Two ball bearings, 40 mm across, end flush with the top of their 70 mm round housing at the foot of a lifting screw, and this part keeps them in. The housing has four M5 threads on a 54 mm circle. In the middle, a spacer 24 mm across turns with the screw, and the bearings' inner ring is 31 mm at its widest. A belt pulley 82 mm across turns 8 mm above the housing. In normal lifting the load presses the bearings down. If the motor drives the lift onto its lower stops, its 15 kN peak is shared by four screws, and each pushes its bearings up with about 4 kN. The place is dry and dusty; 600 are needed a year.

Only 8 mm are free under the pulley, so the part is a flat disc with nothing standing up from it. At 6 mm thick it leaves 2 mm of air. The M5 screws are countersunk for the same reason.

The 33 mm hole clears the inner ring and the turning spacer, yet covers 3.5 mm of the outer ring all round. The upward 4 kN acts there, about 9 mm inside the screw circle. Taken as a strip 115 mm wide, the disc bends at 6 × 4,000 × 8.75 / (115 × 6²) = 51 MPa, which is easy for S355. Each screw holds 1 kN.

The disc matches the housing's 70 mm. It is laser-cut, then drilled and countersunk, and zinc plated against rust.

The model, in CadQuery:

```python
"""Bearing cap."""

import cadquery as cq

HOUSING_D = 70
HOUSING_PCD = 54
SHOULDER_D = 33
CAP_T = 6
CLEAR = {3: 3.4, 4: 4.5, 5: 5.5, 6: 6.6, 8: 9, 10: 11}
HEADS = {
    "ISO10642": {4: (8.96, 2.48, 2.5), 5: (11.2, 3.1, 3), 6: (13.44, 3.72, 4), 10: (22.4, 6.2, 6)},
}

result = (
    cq.Workplane("XY")
    .circle(HOUSING_D / 2)
    .circle(SHOULDER_D / 2)
    .extrude(CAP_T)
    .faces(">Z")
    .workplane(origin=(0, 0, CAP_T))
    .polarArray(HOUSING_PCD / 2, 45, 360, 4)
    .cskHole(CLEAR[5], HEADS["ISO10642"][5][0], 90)
)
```
